- Lightens a pool robot under water and keeps its top up; one under each side of the roof.
- Displace at least 0.4 litre each, as high as possible.
- Datum: the robot's centre, with z = 0 on the two screw bosses at x = ±42, y = 76 mm.
- Bosses: 7 mm, with collars 6 mm across and 3.4 mm long pointing down; washer heads of 11 mm.
- Roof above, at its lowest: about z = +18 at y = 73, -7 at y = 99, -33 at y = 115.
- The side bulge is open to y = 146 and x = ±67. Its own roof is flatter: about z = -38 at y = 130, then rounded down into the outer wall with a radius of 18 mm. A filter wall stands below it, up to z = -81.
- Pump capsule: radius 41, axis at y = 0, z = -40. Its two cradles, 12 mm wide at x = ±41, reach y = 58.
- Within x = ±67, plugs and cables need the room below z = -30, out to y = 94.
- Pressure of 0.25 bar, chlorinated water.
- 40,000 a year.

The free space is an odd wedge under the roof, with a deep pocket in the side bulge. Cut sheet would waste much of it, so the float is foamed in a shut mould. Closed-cell polyurethane keeps water out of the cells at 0.25 bar.

The main body follows the roof from about y = 59 outwards, with its flat underside at z = -27, above the plugs and cables. Beyond y = 96 a leg hangs 52 mm into the bulge and ends 2 mm above the filter wall. Between the cradles the body reaches in towards the capsule; beside them it stays back. Together this gives a little over 0.4 litre.

At each screw only a 4 mm web remains, between a recess for the boss above and a 16 mm pocket for the head below. The 3.4 mm collar passes through the web, so the head squeezes the foam by 0.6 mm and seats on something hard. Faces lean by 2 to 3 degrees, for release.

The part in FreeCAD (millimetres):

```python
"""Float. Closed-cell foam under the roof on the +y side, with a leg that hangs into the side bulge; z = 0 is the flat underside, 27 mm below the faces of the screw bosses"""

import math
import FreeCAD as App
import Part
from FreeCAD import Vector

BOSS = 7
COLLAR_HOLE = 6.2
CAPSULE_R = 39
CRADLE_X = 41
CRADLE_Y = 52
FLOAT_HALF, FLOAT_LOW, FLOAT_SCREW_X, FLOAT_SCREW_Y, FLOAT_SEAT, FLOAT_WEB = 60, 151, 42, 76, 178, 4
FLOAT_LEG, FLOAT_LEG_Y, FLOAT_LEAN = 52, 96, 3  # the floats leave about 6 N on the wheels, so that a turned jet can skid them


def slope(degrees):
    return math.tan(math.radians(degrees))


def rod(d, z0, z1, draft=0):
    """A round feature of diameter d at z0 that narrows by its draft on the way up to z1."""
    h, base = z1 - z0, Vector(0, 0, z0)
    if draft:
        return Part.makeCone(d / 2, d / 2 - h * slope(draft), h, base)
    return Part.makeCylinder(d / 2, h, base)


def block(length, width, z0, z1, draft, r):
    """A rectangular feature, with corners of radius r, that narrows by its draft on the way from z0 to z1."""
    sections = []
    for z, less in ((z0, 0), (z1, abs(z1 - z0) * slope(draft))):
        x, y, corner = length / 2 - less, width / 2 - less, r - less
        section = outline([(-x, -y, corner), (x, -y, corner), (x, y, corner), (-x, y, corner)])
        section.translate(Vector(0, 0, z))
        sections.append(section)
    return Part.makeLoft(sections, True, True)


def outline(points):
    """A closed polygon in the XY plane; a third number rounds that corner."""
    corners = [Vector(p[0], p[1], 0) for p in points]
    count = len(points)
    starts, ends, arcs = [], [], []
    for i, p in enumerate(points):
        corner = corners[i]
        if len(p) > 2:
            r = p[2]
            back = (corners[i - 1] - corner).normalize()
            ahead = (corners[(i + 1) % count] - corner).normalize()
            half = back.getAngle(ahead) / 2
            start = corner + back * (r / math.tan(half))
            end = corner + ahead * (r / math.tan(half))
            middle = corner + (back + ahead).normalize() * (r / math.sin(half) - r)
            arcs.append(Part.Arc(start, middle, end).toShape())
        else:
            start = end = corner
            arcs.append(None)
        starts.append(start)
        ends.append(end)
    edges = []
    for i in range(count):
        if arcs[i]:
            edges.append(arcs[i])
        edges.append(Part.LineSegment(ends[i], starts[(i + 1) % count]).toShape())
    return Part.Wire(edges)


seat = FLOAT_SEAT - FLOAT_LOW
profile = Part.Face(outline([(40, 0), (FLOAT_LEG_Y, 0), (FLOAT_LEG_Y + FLOAT_LEG * slope(FLOAT_LEAN), -FLOAT_LEG), (145.6, -FLOAT_LEG), (144.5, -16, 18), (115, -9, 5), (106, 5, 10), (83, 31, 20), (61, 44, 10), (40, 44)]))
foam = profile.extrude(Vector(0, 0, 2 * (FLOAT_HALF + 3)))
# profile x runs along y, profile y along z
upright = App.Placement(Vector(-FLOAT_HALF - 3, 0, 0), App.Rotation(Vector(1, 1, 1), 120))
foam = foam.transformed(upright.toMatrix())

# its middle reaches in between the cradles
body = block(2 * FLOAT_HALF + 3, 100, -FLOAT_LEG, 50, 2, 7).translated(Vector(0, CRADLE_Y + 55, 0))
middle = block(2 * (CRADLE_X - 8), 40, 0, 50, 2, 5).translated(Vector(0, CAPSULE_R + 23, 0))
foam = foam.common(body.fuse(middle).removeSplitter())

for x in (FLOAT_SCREW_X, -FLOAT_SCREW_X):
    for hole in (
        rod(16, 0, seat - FLOAT_WEB, 2),
        rod(BOSS + 2, seat, 50, -3),
        rod(COLLAR_HOLE, 0, seat),
    ):
        foam = foam.cut(hole.translated(Vector(x, FLOAT_SCREW_Y, 0)))

result = foam.removeSplitter()
Part.show(result)
```
